- Moving half of the end stop for a robot's turntable; 120 a year.
- Datum: the turning axis and the underside of the turntable's bearing.
- The dog hangs under the bearing's inner ring, which has a bore of 80 mm and M5 threads at 48.5 mm radius, 18° to each side of the dog's middle. The bore must stay open for a reducer and cables.
- The standing outer ring begins at 62 mm radius.
- The fixed stop is a urethane-covered pin of 30 mm diameter, at 50 mm radius, opposite the dog's middle position. It spans 2 to 16 mm below the datum; the plate that holds it begins at 16 mm.
- The turntable works within ±135° and must be stopped 2.5° beyond.
- The drive can push against the stop with 60 N m; the urethane softens the impact.
- A cable post with an M6 stud, 11 mm long, hangs from the dog at 49 mm radius.

The stop angle fixes the dog's width. Seen from the axis, the pin covers asin(15 / 50) = 17.5° to each side. Flanks at ±25° therefore meet it after 180 - 17.5 - 25 = 137.5°.

The dog is a ring segment from 40.5 to 57 mm radius. It leaves the bearing's bore open and stays 5 mm inside the standing ring. At 14 mm high, it meets the pin over 12 mm and passes 2 mm above the pin's plate.

Contact is 47.7 mm from the axis, so the drive pushes with 60 N m / 0.0477 m = 1.26 kN, on average 0.63 kN for each of two M5 screws. Their heads are sunk 5.5 mm and do not stick out below. The impact itself is to be tested.

An M6 thread through the middle takes the cable post, with more depth than its 11 mm stud needs.

I mill it from stainless 304 plate in two set-ups; bare flanks have no coating to rub off.

CAD program (build123d, mm):

```python
"""Turn dog."""

import math
from build123d import *

def polar(radius, angle, centre=(0, 0)):
    return (centre[0] + radius * math.cos(math.radians(angle)), centre[1] + radius * math.sin(math.radians(angle)))


def ring(diameter, count, start=0, centre=(0, 0)):
    return [polar(diameter / 2, start + 360 * k / count, centre) for k in range(count)]


PITCH = {3: 0.5, 4: 0.7, 5: 0.8, 6: 1, 8: 1.25, 12: 1.75}
CLEARANCE = {3: 3.4, 4: 4.5, 5: 5.5, 6: 6.6, 8: 9}
COUNTERBORE = {3: 6.5, 4: 8, 5: 9.5, 6: 11}
SUNK_IN = {3: 4, 4: 4.5, 5: 5.5, 6: 6.5}
TURN_BEARING = dict(bore=80, outside=165, width=22, track=124, roller=8.8, inner=ring(97, 10, 18), outer=ring(148, 10, 24), tap=5)
TURN_DOG_H, TURN_DOG_HALF, TURN_DOG_SCREWS = 14, 25, [TURN_BEARING["inner"][k] for k in (0, -1)]
CABLE_POST_X = 49
PEDESTAL_SPIGOT_R = 58
HIGH = (Align.CENTER, Align.CENTER, Align.MAX)
CUT = Mode.SUBTRACT


def top(z, points=((0, 0),)):
    return [Pos(x, y, z) for x, y in points]


def under(z, points=((0, 0),)):
    return [Pos(x, y, z) * Rot(180, 0, 0) for x, y in points]


def drill(places, d, depth):
    with Locations(*places):
        Cylinder(d / 2, depth, align=HIGH, mode=CUT)


def tap(places, m, depth, blind=True):
    drill(places, m, depth)
    if blind:
        drill(places, round(m - PITCH[m], 1), depth + 3 * PITCH[m])


def clear(places, m, depth, sunk=0):
    """Clearance holes, counterbored so deep if sunk."""
    drill(places, CLEARANCE[m], depth)
    if sunk:
        drill(places, COUNTERBORE[m], sunk)


def outline(points, plane=Plane.XY, radius=0):
    """A polygon's sketch. A third number rounds that corner; radius rounds the others."""
    flat = [p[:2] for p in points]
    turning = sum(a[0] * b[1] - b[0] * a[1] for a, b in zip(flat, flat[1:] + flat[:1]))
    with BuildSketch(plane) as sketch:
        Polygon(*(flat if turning > 0 else flat[::-1]), align=None)
        for x, y, *own in points:
            if r := own[0] if own else radius:
                fillet(sketch.vertices().sort_by_distance((x, y, 0))[0], r)
    return sketch.sketch


with BuildPart() as dog:
    Cylinder(PEDESTAL_SPIGOT_R - 1, TURN_DOG_H, align=HIGH)
    drill(top(0), TURN_BEARING["bore"] + 1, TURN_DOG_H)
    extrude(outline([(0, 0), polar(80, -TURN_DOG_HALF), polar(80, TURN_DOG_HALF)]), -TURN_DOG_H, mode=Mode.INTERSECT)
    clear(under(-TURN_DOG_H, TURN_DOG_SCREWS), 5, TURN_DOG_H, sunk=SUNK_IN[5])
    tap(top(0, [(CABLE_POST_X, 0)]), 6, TURN_DOG_H, blind=False)

result = dog.part
```
